- Closes the end of a hand-held steel control pod and carries its twin push button. The operator's thumb works it all day.
- The pod is a box tube, 40 x 70 outside with a 2 mm wall. Its corners have a radius of 4 outside and 2 inside.
- One of its 70 wide walls has two 4.5 holes for M4 x 12 screws, 26 either side of the middle and 7 below the mouth.
- The button is a standard 22 mm device for panels up to 6 thick. It needs a 22.5 hole with a 3.2 key notch. Its face is 34 x 62, and its ring nut is 27 across flats.
- The nut and contact blocks hang inside the tube, at 24 V.
- Indoor use, with occasional knocks; 150 a year.

The cap needs a face for the button and something inside the tube for the side screws to bite into. Acetal insulates around the contacts, shrugs off knocks and takes threads. At 150 a year I mill it from plate, since a mould would not pay.

The face is 40 x 70, flush with the tube, and 5 thick, inside the button's limit of 6. Two lugs reach 14 down into the tube, one at each end. They are 35.4 wide and leave 0.3 of play to each wall. Between them 38.6 stays open for the ring nut, which measures 31 over its corners, and for the contact blocks.

Each lug has a blind M4 thread, 12 deep, level with the tube's hole, so the 10 mm of screw past the wall finds full thread. A 0.5 chamfer on the lugs' lower edges leads the cap in.

The model, in build123d:

```python
"""Pod cap. A panel for a standard 22 mm twin button, whose nut and contact blocks lie between its two lugs."""

import math
from build123d import *

X = Vector(1, 0, 0)
Z = Vector(0, 0, 1)
SIDES = (-1, 1)  # left, right
CUT = Mode.SUBTRACT


def tan(degrees):
    return math.tan(math.radians(degrees))


def about(size, middle=0):
    return middle - size / 2, middle + size / 2


PITCH = {3: 0.5, 4: 0.7, 5: 0.8, 6: 1, 8: 1.25, 10: 1.5, 12: 1.75, 16: 2, 22: 1.5}
BUTTON_HOLE = 22.5  # IEC 60947 panel devices of 22
TUBE_WALL = 2
TUBE_R = 4
POD = (40, 70)
POD_CAP = (5, 14)
POD_PLAY = 0.3
POD_SCREW_Y = 26
BUTTON_KEY = 3.2  # IEC 60947-5-1 notch against turning


def place(point, way=Z, across=None):
    """A place whose z points along way."""
    return Location(Plane(Vector(point), x_dir=across, z_dir=way))


def rods(d, points, way, length, mode=Mode.ADD):
    with Locations(*[place(p, way) for p in points]):
        Cylinder(d / 2, length, align=(Align.CENTER, Align.CENTER, Align.MIN), mode=mode)


def holes(d, points, way=Z, depth=12):
    """Holes that begin at the points and run along way."""
    rods(d, [Vector(p) - way * 0.01 for p in points], way, depth + 0.01, CUT)


def outline(points):
    """A sketch through (u, v) or (u, v, corner radius)."""
    with BuildSketch() as sketch:
        Polygon(*[p[:2] for p in points], align=None)
        for u, v, radius in [p for p in points if len(p) == 3]:
            fillet(sketch.vertices().sort_by_distance((u, v, 0))[0], radius)
    return sketch.sketch


def oblong(us, vs, radius=0):
    return [(u, v, radius) if radius else (u, v) for u, v in ((us[0], vs[0]), (us[1], vs[0]), (us[1], vs[1]), (us[0], vs[1]))]


def prism(points, height, plane=Plane.XY, mode=Mode.ADD):
    extrude(plane * outline(points), height, dir=plane.z_dir, mode=mode)


def spun(points, mode=Mode.ADD, at=Location()):
    """A body of revolution about z through (radius, z)."""
    revolve(at * Plane.XZ.location * outline(points), Axis.Z.located(at), mode=mode)


def drilled_depth(d, depth):
    return depth + 3 * PITCH[d]


def tapped(d, points, way, depth):
    """Blind metric threads, drilled three pitches deeper."""
    core, deep = (d - PITCH[d]) / 2, drilled_depth(d, depth)
    for point in points:
        spun([(0, 0), (d / 2, 0), (d / 2, depth), (core, depth), (core, deep), (0, deep + core / tan(59))], CUT, place(point, way))


def at_x(x, points):
    """Points at one x, from their (y, z)."""
    return [(x, *p) for p in points]


def grid(us, vs):
    return [(u, v) for u in us for v in vs]


POD_SCREWS = grid(about(2 * POD_SCREW_Y), [-POD_CAP[1] / 2])

with BuildPart() as part:
    across, along = (size - 2 * TUBE_WALL - 2 * POD_PLAY for size in POD)
    prism(oblong(*(about(size) for size in POD), TUBE_R), POD_CAP[0])
    for s in SIDES:
        prism(oblong(about(across), sorted((s * (2 * POD_SCREW_Y - along / 2), s * along / 2)), TUBE_R), POD_CAP[1], Plane.XY.offset(-POD_CAP[1]))
    chamfer(part.edges().group_by(Axis.Z)[0], 0.5)
    holes(BUTTON_HOLE, [(0, 0)], Z, POD_CAP[0])
    holes(BUTTON_KEY, [(0, BUTTON_HOLE / 2)], Z, POD_CAP[0])
    tapped(4, at_x(across / 2, POD_SCREWS), -X, 12)

result = part.part
```
